At the tip of a painting robot's wrist, a motor sits inside the casting and its gearbox outside. This part holds them in line. z = 0 is the casting's end face, z points to the tool, and x points out square to the side of the motor where the earth wire arrives. Angles are about z, from x.
- Casting: 81 mm across, bore 60 mm, eight M3 threads on 71 mm, the first at 22.5°.
- Motor: face at z = −8, 40 mm square, pilot 30 × 2.5 mm, two M4 screws on 46 mm, at 45° and 225°, entering from behind, 8 mm shaft reaching z = 17.
- Gearbox: flange seat at z = 10, 79 mm across, pilot 48 × 3 mm, eight M3 clearance holes on 71 mm, in line with the casting's threads.
- An M4 earth terminal, 8 mm wide, must fit beside the motor. The earth path runs on through this part to gearbox and tool.
- Keep paint mist out of the casting's bore.
- A 3 mm zero mark in the rim, at x, lines up with the dowel hole in the tool flange when the tool's joint is at zero.
- Load: 5 kg at 97 mm from z = 0; torque up to 33 N m.
- Yearly need: 200.

Motor and gearbox share one shaft line, so both pilot recesses and the spigot are turned on one axis. The recesses are 30 and 48 mm across and 3.5 mm deep, a little deeper than the pilots, so the flanges seat on their faces. A 24 mm hole between them passes the shaft.

The gearbox's eight M3 screws run straight through the 10 mm flange into the casting and clamp all three together. The motor's M4 threads are blind, 8.5 mm deep.

The earth thread sits 24.5 mm off the axis. There an 8 mm terminal clears the motor's side by 0.5 mm and still fits inside the 60 mm bore.

C45 gives strong short threads and carries the earth current without an insulating anodised skin; it is blackened. A groove 2.8 mm wide and 1.5 mm deep in the spigot takes a 2 mm O-ring against the mist. It shuts only the joint with the casting. Mist could still creep under the gearbox's flange and through the 24 mm hole, so that flange goes on with anaerobic sealant; measure the earth path to the tool once it has cured.

The part in OpenSCAD (millimetres):

```openscad
// J6 ring.

$fn = 96;

PLAY = 0.03;  // off every spigot
LEAD = 0.5;  // lead-in chamfers
MARK_D = 3;  // zero mark in the rim
MARK_DEEP = 2;
GROOVE_W = 2.8;
GROOVE_H = 1.5;
GROOVE_AT = 2.6;
PITCH_M4 = 0.7;
CLEAR_M3 = 3.4;
POINT = tan(20);  // of a 140 degree drill
JIG_POINT = tan(31);  // of a 118 degree drill
GEAR_J6_PCD = 71;
GEAR_J6_N = 8;
GEAR_J6_BACK = 48;
PILOT = 3;
MOTOR_100_PILOT = 30;
MOTOR_100_PCD = 46;
MOTOR_100_HOLES = 2;
MOTOR_100_M = 4;
J6_RING_D = 82;
J6_RING_T = 10;
J6_SPIGOT = 60;
J6_SPIGOT_H = 8;
J6_EARTH_X = 24.5;
J6_CLOCK = 157.5;  // turns the eight M3 holes to meet the casting's threads, 22.5 degrees to either side of x
J6_WAY = 24;
TAP_DEEP = 8.5;
eps = 0.01;

// (diameter, z) corners, from the spigot's end up to the rim
J6_OUTSIDE = [
    [J6_SPIGOT - PLAY - 2 * LEAD, -J6_SPIGOT_H],
    [J6_SPIGOT - PLAY, LEAD - J6_SPIGOT_H],
    [J6_SPIGOT - PLAY, 0],
    [J6_RING_D - 0.6, 0],
    [J6_RING_D, 0.3],
    [J6_RING_D, J6_RING_T - 0.5],
    [J6_RING_D - 1, J6_RING_T]
];

// (diameter, z) corners, from the gear's bore down to the motor's
J6_INSIDE = [
    [GEAR_J6_BACK + 2 * LEAD, J6_RING_T],
    [GEAR_J6_BACK, J6_RING_T - LEAD],
    [GEAR_J6_BACK, J6_RING_T - PILOT - 0.5],
    [J6_WAY, J6_RING_T - PILOT - 0.5],
    [J6_WAY, PILOT + 0.5 - J6_SPIGOT_H],
    [MOTOR_100_PILOT, PILOT + 0.5 - J6_SPIGOT_H],
    [MOTOR_100_PILOT, LEAD - J6_SPIGOT_H],
    [MOTOR_100_PILOT + 2 * LEAD, -J6_SPIGOT_H]
];

module ring_groove(d, z)
    translate([d / 2 - GROOVE_H, z])
        square([GROOVE_H + 1, GROOVE_W]);

module body()
    rotate_extrude($fn = 192)
        difference() {
            polygon([for (p = concat(J6_OUTSIDE, J6_INSIDE)) [p[0] / 2, p[1]]]);
            ring_groove(J6_SPIGOT, -GROOVE_AT - GROOVE_W);
        }

// A blind tapped hole, up from the origin.
module tapped(m, pitch, depth) {
    core = m - pitch;
    low = depth + 3 * pitch;
    rotate_extrude()
        polygon([
            [0, -eps], [m / 2, -eps], [m / 2, depth],
            [core / 2, depth], [core / 2, low], [0, low + core / 2 * POINT]
        ]);
}

// A drilled mark, up from the origin.
module marked(d, depth)
    rotate_extrude()
        polygon([
            [0, -1], [d / 2, -1], [d / 2, depth],
            [0, depth + d / 2 * JIG_POINT]
        ]);

module ring_holes()
    for (k = [0 : GEAR_J6_N - 1])
        rotate([0, 0, J6_CLOCK + 360 * k / GEAR_J6_N])
            translate([GEAR_J6_PCD / 2, 0, -eps])
                cylinder(d = CLEAR_M3, h = J6_RING_T + 2 * eps);

module ring_motor()
    for (k = [0 : MOTOR_100_HOLES - 1])
        rotate([0, 0, 45 + 360 * k / MOTOR_100_HOLES])
            translate([MOTOR_100_PCD / 2, 0, -J6_SPIGOT_H])
                tapped(MOTOR_100_M, PITCH_M4, TAP_DEEP);

module ring_earth()
    translate([J6_EARTH_X, 0, -J6_SPIGOT_H])
        tapped(4, PITCH_M4, TAP_DEEP);

// its mate is the tool's dowel hole
module ring_mark()
    translate([J6_RING_D / 2, 0, J6_RING_T / 2])
        rotate([0, -90, 0])
            marked(MARK_D, MARK_DEEP);

difference() {
    body();
    ring_holes();
    ring_motor();
    ring_earth();
    ring_mark();
}
```
